In a kettle's power base, this spring presses the live contact onto a pin in the kettle. Datum: the spring's root, x toward the cord, z away from the kettle, so up here is down in use; z = 41.3 is the top of the supply tab that carries it.

- Supply tab: joined by a 1.6 mm rivet at x = 1.5. A 1 mm peg at x = 3.8 aims the spring.
- Contact: 3 mm head, 0.6 mm high, on a 1.5 mm shank at x = -14.1, facing the kettle.
- Pin: 2 mm across. It meets the contact at about z = 26.3 and pushes it up to z = 27.8.
- Force: an empty kettle must press it home, so 2 N at most, even if the contact sticks to the pin and can't slide.
- Room: 6.5 mm wide between nylon walls.
- 13 A. One spring goes into each of 1,000,000 sets a year.

The tab sits 14 mm above the contact and 14 mm to one side. A plain sloping arm would swing its contact sideways as it gave, and could jam on a dry pin. So the leaf runs on past the contact to x = -20.6, turns down and hooks back to it. The two bends can then share the movement without the contact sliding.

It is phosphor bronze from a progressive die, 0.3 mm thick with bends of 0.6 mm inner radius. The 5.5 mm width leaves 0.5 mm to each wall and gives 1.65 mm² for 13 A. I estimate 1.5 to 1.75 N when seated. At the root that makes 1.75 x 14.1 / (5.5 x 0.3² / 6), about 300 MPa.

The heel has a rivet hole and a notch that fits the peg, so one rivet is enough to hold its aim. Heating at full current needs a test.

The model, in CadQuery:

```python
"""Live leaf, drawn as it rests on the pin, with the contact's face at z = 26.5.

Form the bend at x = -4.9 to 11 degrees, not the 10 drawn: the free contact then sits 0.16 mm lower, at about z = 26.3.
"""

from math import radians, tan
import cadquery as cq

PLAY = 0.1
TAB_T = 0.8
CONTACT_H = 0.6
CONTACT_SHANK = 1.5
LEAF_T = 0.3
PIN_TOP_Z = 26.5  # the pin's end, where it touches the contact as drawn
TAB_Z = 40.5
FIXING_HOLE = 1.7
PEG_X = 2.3
PEG_D = 1
LEAF_Z = TAB_Z + TAB_T
LEAF_W, LEAF_HEEL, LEAF_ROOT = 5.5, 2.6, 1.5  # heel and root from the rivet
LEAF_REACH, LEAF_DROP_X = 14.1, 4.9  # from the root
LEAF_SLOPE, LEAF_LEAN = 10, 20  # each leaf runs on past its contact and hooks back, so it gives even if the contact does not slide
LEAF_FOOT, LEAF_TOE, LEAF_TOE_R = 2.3, 2, 1  # behind and ahead of the contact


def rounded(body, direction, corners):
    """Fillet the edges along a direction that are centred on these corners (point, radius)."""
    for point, r in corners:
        body = body.edges(direction).edges(cq.selectors.NearestToPointSelector(point)).fillet(r)
    return body


def beside(path, distance):
    """The path's corners, moved to its left by a distance."""
    points = [cq.Vector(*p) for p in path]
    ways = [(b - a).normalized() for a, b in zip(points, points[1:])]
    normals = [cq.Vector(-w.y, w.x) for w in ways]
    moved = [p + (n + m) * (distance / (1 + n.dot(m)))
             for p, n, m in zip(points, normals[:1] + normals, normals + normals[-1:])]
    return [(p.x, p.y) for p in moved]


def bent(path, t, r, width):
    """A strip from the middle line of its side view (x, z), which bends to the right with this inner radius."""
    outer, inner = beside(path, t / 2), beside(path, -t / 2)
    strip = cq.Workplane("XZ").polyline(outer + inner[::-1]).close().extrude(width / 2, both=True)
    bends = [((x, 0, z), r + t) for x, z in outer[1:-1]] + [((x, 0, z), r) for x, z in inner[1:-1]]
    return rounded(strip, "|Y", bends)


FOOT_Z = PIN_TOP_Z + CONTACT_H
ANKLE_X = -LEAF_REACH - LEAF_FOOT
SHIN_H = (LEAF_Z - FOOT_Z + (ANKLE_X + LEAF_DROP_X) * tan(radians(LEAF_SLOPE))) / (1 + tan(radians(LEAF_SLOPE)) * tan(radians(LEAF_LEAN)))
LEAF_BACK_X = ANKLE_X - SHIN_H * tan(radians(LEAF_LEAN))
LEAF_PATH = [(x, z + LEAF_T / 2) for x, z in ((LEAF_TOE - LEAF_REACH, FOOT_Z), (ANKLE_X, FOOT_Z), (LEAF_BACK_X, FOOT_Z + SHIN_H),
                                              (-LEAF_DROP_X, LEAF_Z), (LEAF_ROOT + LEAF_HEEL + 1, LEAF_Z))]


def leaf_outline():
    """The leaf's plan as a tall prism, with the notch for the peg in its heel."""
    half = LEAF_W / 2
    notch = (PEG_D + PLAY / 2) / 2
    heel_x = LEAF_ROOT + LEAF_HEEL
    side = [(heel_x, -half, 1), (heel_x, -notch, 0.15), (LEAF_ROOT + PEG_X - notch - PLAY, -notch, 0.3)]
    heel = side + [(x, -y, r) for x, y, r in reversed(side)]
    points = [(LEAF_BACK_X, -half)] + [(x, y) for x, y, r in heel] + [(LEAF_BACK_X, half)]
    plan = cq.Workplane("XY").polyline(points).close().extrude(50, both=True)
    return rounded(plan, "|Z", [((x, y, 0), r) for x, y, r in heel])


leaf = bent(LEAF_PATH, LEAF_T, 2 * LEAF_T, 2 * LEAF_W).intersect(leaf_outline())
leaf = leaf.edges("|Z").edges("<Z").fillet(LEAF_TOE_R)

rivet_hole = cq.Workplane("XY", origin=(LEAF_ROOT, 0, LEAF_Z)).circle(FIXING_HOLE / 2).extrude(LEAF_T)
contact_hole = cq.Workplane("XY", origin=(-LEAF_REACH, 0, FOOT_Z)).circle((CONTACT_SHANK + PLAY) / 2).extrude(LEAF_T)

result = leaf.cut(rivet_hole).cut(contact_hole)
```
